- First stage of a small drive that lifts a toy's camera head, and the stage that must hold it up with the power off.
- Datum: the motor's mounting face, on the motor's axis.
- Motor shaft: Ø2, knurled, ending 11.8 mm from the face. The motor turns at up to 4,800 rpm, both ways.
- Worm wheel: 30 teeth, module 0.5, 20° pressure angle, 4 mm wide. Its axis crosses 10.5 mm away from the motor's, 8.4 mm from the face.
- A second gear's side can come within 4.4 mm of the motor's axis.
- The motor's boss and seat fill the first 1.6 mm from the face.
- Thrust: about 0.6 N either way.
- 50,000 a year, greased, in a closed case.

The centre distance of 10.5 mm less the wheel's 7.5 leaves a pitch radius of 3 mm. With one thread the lead is 1.57 mm, so the lead angle is only 4.8°. Dry acetal's friction angle is well above that, but greased it can fall to 3 to 6°, so the thread alone may not stop the wheel from turning the worm back. The motor's drag does: the head's weight makes only a sixth of the thrust, 0.1 N, which even without friction turns the worm with just 0.1 × 1.57 / 2π = 0.025 mN m, and the brushes of such a motor hold over 0.1 mN m. So the head stays up. The thread's tip is at 3.5 mm and stays 0.9 mm off the neighbouring gear.

The part is 10 mm long, centred on the wheel, with both ends chamfered by 1.2 mm so that the thread runs out without a thin edge.

A bore of 1.94 mm is pressed onto the shaft until the shaft's end meets its floor. That sets the worm's place without a gauge. A 1 mm hole beyond lets the air out, and a cone at the mouth guides the shaft in. The mould splits along the axis, and a slide draws the pin of the bore.

The part in CadQuery (millimetres):

```python
"""Worm. Right-handed, one start; its middle lies at z = 0, where a gap faces +x. The motor's face lies at z = -8.4."""

import math
import cadquery as cq

MOTOR_GRIP = 0.06
MOTOR_SHAFT = 11.8
PIN_D = 2
VENT_D = 1
PRESSURE_ANGLE = 20
FINE = 0.5
PINION_TEETH = 12
CLUTCH_TEETH = 48
WORM_WHEEL_BEARING = -20
WORM_WHEEL_AT = tuple(FINE * (PINION_TEETH + CLUTCH_TEETH) / 2 * f(math.radians(WORM_WHEEL_BEARING)) for f in (math.cos, math.sin))
WORM_D, WORM_LENGTH, WORM_LEAD = 6, 10, FINE * math.pi
TILT_MOTOR_X = 22.5

tip, root, slope = WORM_D / 2 + FINE, WORM_D / 2 - 1.25 * FINE, math.tan(math.radians(PRESSURE_ANGLE))
gap = [(r, side * (WORM_LEAD / 4 + 0.04 + (r - WORM_D / 2) * slope)) for r, side in ((root, -1), (tip + 0.1, -1), (tip + 0.1, 1), (root, 1))]
helix = cq.Wire.makeHelix(WORM_LEAD, WORM_LEAD, WORM_D / 2)
turn = cq.Workplane("XZ").polyline(gap).close().sweep(helix, isFrenet=True, clean=False)

vent = cq.Workplane("XY").cylinder(2 * WORM_LENGTH, VENT_D / 2)
shaft_end = WORM_WHEEL_AT[0] - TILT_MOTOR_X + MOTOR_SHAFT  # the shaft's end stops on this floor
bore = (
    cq.Workplane("XY", origin=(0, 0, -WORM_LENGTH / 2))
    .circle((PIN_D - MOTOR_GRIP) / 2)
    .extrude(shaft_end + WORM_LENGTH / 2)
)
lead_in = cq.Solid.makeCone((PIN_D + 0.3) / 2, (PIN_D - MOTOR_GRIP) / 2, 2.5, cq.Vector(0, 0, -WORM_LENGTH / 2))

worm = (
    cq.Workplane("XY")
    .cylinder(WORM_LENGTH, tip)
    .rotate((0, 0, 0), (0, 0, 1), 45)
    .edges("%CIRCLE")
    .chamfer(1.2)
    .cut(vent)
    .cut(bore)
    .cut(cq.Workplane(obj=lead_in))
)
for k in range(-4, 4):
    worm = worm.cut(turn.translate((0, 0, k * WORM_LEAD)), clean=False)

result = worm
```
